- Top plate of a ride-on scrubber's steering column, which carries the driver's controls.
- Datum: the steering shaft's axis, square to the panel; x to the side, v towards the driver.
- A fixed tube, 50 mm across, passes at the datum.
- Plastic column shell below: M6 inserts at x ±158, v −110 and 30. The shell strays by up to 0.8% of any span. Its top is 358 mm wide.
- Six 22 mm panel switches at x ±112, v −62, −15 and 32.
- A display with a body of 103 × 57 mm, centred at v −105. It needs M5 threads at x ±62 that stay put when it is changed.
- Load: 200 N from a driver who leans on the middle.
- Splashes and wiping with detergent; hands touch the edges. 600 a year.

All the controls sit in one plane, so a flat sheet is enough: 3 mm 5052 aluminium, laser-cut and painted. The alloy stands up to detergent, and new openings for other controls need only a changed cutting program.

The panel is 334 mm wide, inside the shell's 358, and 237 mm deep with a bowed front edge. The weakest line runs through the middle, where display opening and tube hole leave about 128 mm. A 200 N lean over the 316 mm between screws gives 15.8 N m, or about 80 MPa, well under the alloy's yield.

The tube's hole is 51 mm and serves as the fixed point. From there the four screw holes are slots, 8 mm wide and directed outward, so the shell can shrink and grow under the screws.

Switch holes are 22.3 mm. The display's threads are clinch nuts in reamed 6.4 mm holes, because 3 mm of aluminium would soon lose a tapped M5. Open edges are broken before painting.

The part in CadQuery (millimetres):

```python
"""Panel."""

import math
import cadquery as cq

SIDES = (-1, 1)
STRAY, SLOT_W = 0.008, {6: 8, 8: 10}  # a moulding strays 0.5% of a span by its shrinkage, and 0.3% in 20 K; slots for its screws
CLINCH = {5: (6.4, 8.7, 2), 6: (8.7, 11, 4), 8: (10.5, 12.7, 5.5)}  # self-clinching nuts: shank, body, high
TUBE_D = 50
PANEL_T, PANEL_HALF, PANEL_V = 3, 167, (-172, 72)
PANEL_SCREWS = [(s * 158, v) for s in SIDES for v in (-110, 30)]
SWITCH_X = 112
SWITCH_V = (-62, -15, 32)
SWITCH_HOLE = 22.3
DISPLAY_V, DISPLAY, DISPLAY_SCREWS = -105, (104, 58), 62


def symmetric(*corners):
    """The plate whose right half has these corners (u, v, radius)."""
    corners = [*corners, *[(-c[0], *c[1:]) for c in corners[::-1] if c[0]]]
    plate = cq.Workplane("XY").polyline([c[:2] for c in corners]).close().extrude(PANEL_T)
    for u, v, r in corners:
        plate = plate.edges(cq.selectors.NearestToPointSelector((u, v, PANEL_T / 2))).fillet(r)
    return plate


def stray_slot(point, width):
    """A slot for the screw of a moulding, which shrinks and grows about the origin."""
    u, v = point
    play = 2 * STRAY * math.hypot(u, v)
    return (
        cq.Workplane("XY")
        .center(u, v)
        .slot2D(play + width, width, math.degrees(math.atan2(v, u)))
        .extrude(PANEL_T)
    )


SWITCHES = [(s * SWITCH_X, v) for s in SIDES for v in SWITCH_V]

front, back = PANEL_V
display = (
    cq.Workplane("XY")
    .center(0, DISPLAY_V)
    .rect(*DISPLAY)
    .extrude(PANEL_T)
    .edges("|Z")
    .fillet(3)
)

panel = (
    symmetric((0, front, 380), (PANEL_HALF, front + 32, 20), (PANEL_HALF, back, 10))
    .cut(display)
    .pushPoints([(0, 0)])
    .circle((TUBE_D + 1) / 2)
    .cutBlind(PANEL_T)
    .pushPoints(SWITCHES)
    .circle(SWITCH_HOLE / 2)
    .cutBlind(PANEL_T)
    .pushPoints([(s * DISPLAY_SCREWS, DISPLAY_V) for s in SIDES])
    .circle(CLINCH[5][0] / 2)
    .cutBlind(PANEL_T)
)
for screw in PANEL_SCREWS:
    panel = panel.cut(stray_slot(screw, SLOT_W[6]))

result = panel
```
